Each end of an assembly AGV needs a part that ties its two load beams together and carries the docking rail; 120 are needed a year. Measured from the centre line and the floor, the beams end at x ±266 to ±346, 431 to 548 high, with M6 screw ports at x ±276 and ±327, heights 462 and 522. On the outer face lie a deep, stiff rail (M8 at x ±50, ±145 and ±239, height 482) and two corner blocks (M8 at ±276 and ±350, height 503), which cover the upper beam screws. An optical sensor behind hangs on M4 screws at x 98 and 134, height 506. It looks out through the rail's opening at x 84 to 132; a second opening runs from -30 to 24, and both reach up to 494. Lead saddles take M3 at ±287 and ±309, height 444. The rail may push a station with 1.2 kN, indoors.

Everything here lies in one plane, so a laser-cut plate does it, with countersinks and threads added. I take 8 mm of 6061-T6: an M8 thread then engages over one diameter, and no nuts are needed behind.

The beam screws are countersunk M6, because the corner blocks must lie flat over the upper ones. The sensor's M4 heads are sunk too.

Between the beams the plate is a band from 471 to 516 high, notched up to 494 at both openings. The stiff rail bridges these weak places. The plate alone works between the last rail bolt and the beam screw, 37 mm apart: 600 N × 37 mm = 22 N m on a section of 45 × 8 mm, or 46 MPa. That is far below the alloy's yield of roughly 250 MPa.

At the beams the plate widens to their full height, 431 to 548, so that all four screws on each side have metal round them. The lower edge has four short cut-outs.

CAD program (build123d, mm):

```python
"""End plate."""

from build123d import *

BEAM_X = (266, 346)
BEAM_Y = 590
BEAM_LOW = 431
BEAM_TOP = 548
BEAM_PORTS = [(x, z) for x in (276, 327) for z in (462, 522)]
CLIP_AT = (298, 444)
CLIP_SCREW = 11
PLATE_SLOTS = ((250, 265), (335, 344), 454)
END_PLATE_T = 8
RAIL_Z = (499, 517)
LEG_LOW = 470
LEG_T = 10
END_FACE = BEAM_Y + END_PLATE_T
RAIL_BOLT_X, RAIL_BOLT_Z = (-239, -145, -50, 50, 145, 239), 482
RAIL_NOTCHES = [(-30, 24), (84, 132)]
GUIDE_X = 313
GUIDE_W = 116
GUIDE_BOLTS = (-37, 37)
GUIDE_BOLT_Z = 503
SIDE_PLATE_T = 6
LINK_SCREWS = [(98, 506), (134, 506)]
THREADS = {3: (0.5, 3.4, 5.5, 5.7, 6.72, 2.5), 4: (0.7, 4.5, 7, 7.6, 8.96, 3), 5: (0.8, 5.5, 8.5, 9.5, 11.2, 4), 6: (1, 6.6, 10, 10.5, 13.44, 5),
           8: (1.25, 9, 13, 14, 17.92, 6), 10: (1.5, 11, 16, 17.5, 22.4, 8), 12: (1.75, 13.5, 18, 21, 26.88, 10)}
UP = (0, 0, 1)
DOWN = (0, 0, -1)
EAST = (1, 0, 0)
NORTH = (0, 1, 0)
CUT = Mode.SUBTRACT
BASED = (Align.CENTER, Align.CENTER, Align.MIN)


def facing(point, way):
    """A place at the point, with its z along the way."""
    return Location(Plane(Vector(point), x_dir=EAST if abs(way[2]) > 0.99 else Vector(UP).cross(Vector(way)), z_dir=way))


def figure(points):
    """A sketch through (u, v) or (u, v, corner radius)."""
    with BuildSketch() as sketch:
        turn = sum(a[0] * b[1] - a[1] * b[0] for a, b in zip(points, [*points[1:], points[0]]))
        Polygon(*[p[:2] for p in points[::1 if turn > 0 else -1]], align=None)
        for u, v, *radius in points:
            if radius and radius[0] > 0:
                fillet(sketch.vertices().sort_by_distance((u, v, 0))[0], radius[0])
    return sketch.sketch


def prism(sketch, axis, start, end, mode=Mode.ADD):
    """Extrudes a sketch along "x" (drawn in y, z), "y" (drawn in x, z) or "z"."""
    plane = {"x": Plane.YZ.offset(start), "y": Plane.XZ.offset(-start), "z": Plane.XY.offset(start)}[axis]
    sketch = figure(sketch) if isinstance(sketch, list) else sketch
    return extrude(plane * sketch, amount=end - start, dir={"x": EAST, "y": NORTH, "z": UP}[axis], mode=mode)


def oblong(u0, u1, v0, v1, r=0):
    return [(u0, v0, r), (u1, v0, r), (u1, v1, r), (u0, v1, r)]


def mirrored(points):
    """A symmetric outline from its right half."""
    return [*points, *[(-p[0], *p[1:]) for p in reversed(points)]]


def rods(points, d, length, way=UP, mode=Mode.ADD):
    with Locations(*[facing(p, way) for p in points]):
        Cylinder(d / 2, length, align=BASED, mode=mode)


def holes(points, d, depth, way=DOWN):
    rods(points, d, depth, way, CUT)


def cones(points, wide, narrow, way=DOWN):
    with Locations(*[facing(p, way) for p in points]):
        Cone(wide / 2, narrow / 2, (wide - narrow) / 2, align=BASED, mode=CUT)


def clear(points, size, depth, way=DOWN):
    holes(points, THREADS[size][1], depth, way)


def sunk(points, size, depth, way=DOWN):
    clear(points, size, depth, way)
    cones(points, THREADS[size][4], THREADS[size][1], way)


BEAM_END_SCREWS = [(side * x, -END_FACE, z) for side in (-1, 1) for x, z in BEAM_PORTS]
RAIL_BOLTS = [(x, -END_FACE - LEG_T, RAIL_BOLT_Z) for x in RAIL_BOLT_X]
GUIDE_SCREWS = [(side * GUIDE_X + x, -END_FACE - LEG_T, GUIDE_BOLT_Z) for side in (-1, 1) for x in GUIDE_BOLTS]
CLIP_SCREWS = [(side * CLIP_AT[0] + x, -END_FACE, CLIP_AT[1]) for side in (-1, 1) for x in (-CLIP_SCREW, CLIP_SCREW)]

outer, inner = GUIDE_X + GUIDE_W / 2 - 3, GUIDE_X - GUIDE_W / 2 - 3
with BuildPart() as plate:
    prism(mirrored([(inner, LEG_LOW + 1), (inner, BEAM_LOW, 2), (BEAM_X[1] + SIDE_PLATE_T, BEAM_LOW, 2), (BEAM_X[1] + SIDE_PLATE_T, LEG_LOW + 1), (outer, LEG_LOW + 1, 2),
                    (outer, BEAM_TOP, 2), (inner + 5, BEAM_TOP, 2), (inner + 5, RAIL_Z[1] - 1)]), "y", -END_FACE, -BEAM_Y)
    for left, right in RAIL_NOTCHES:
        prism(oblong(left, right, BEAM_LOW, RAIL_Z[0] - 5, 4), "y", -END_FACE, -BEAM_Y, CUT)
    for left, right in PLATE_SLOTS[:2]:
        for side in (-1, 1):
            prism(oblong(side * left, side * right, BEAM_LOW - 5, PLATE_SLOTS[2], 2), "y", -END_FACE, -BEAM_Y, CUT)
    sunk(BEAM_END_SCREWS, 6, END_PLATE_T, NORTH)
    holes(CLIP_SCREWS, 3, END_PLATE_T, NORTH)
    sunk([(x, -END_FACE, z) for x, z in LINK_SCREWS], 4, END_PLATE_T, NORTH)
    holes([(x, -END_FACE, z) for x, _, z in RAIL_BOLTS + GUIDE_SCREWS], 8, END_PLATE_T, NORTH)

result = plate.part
```
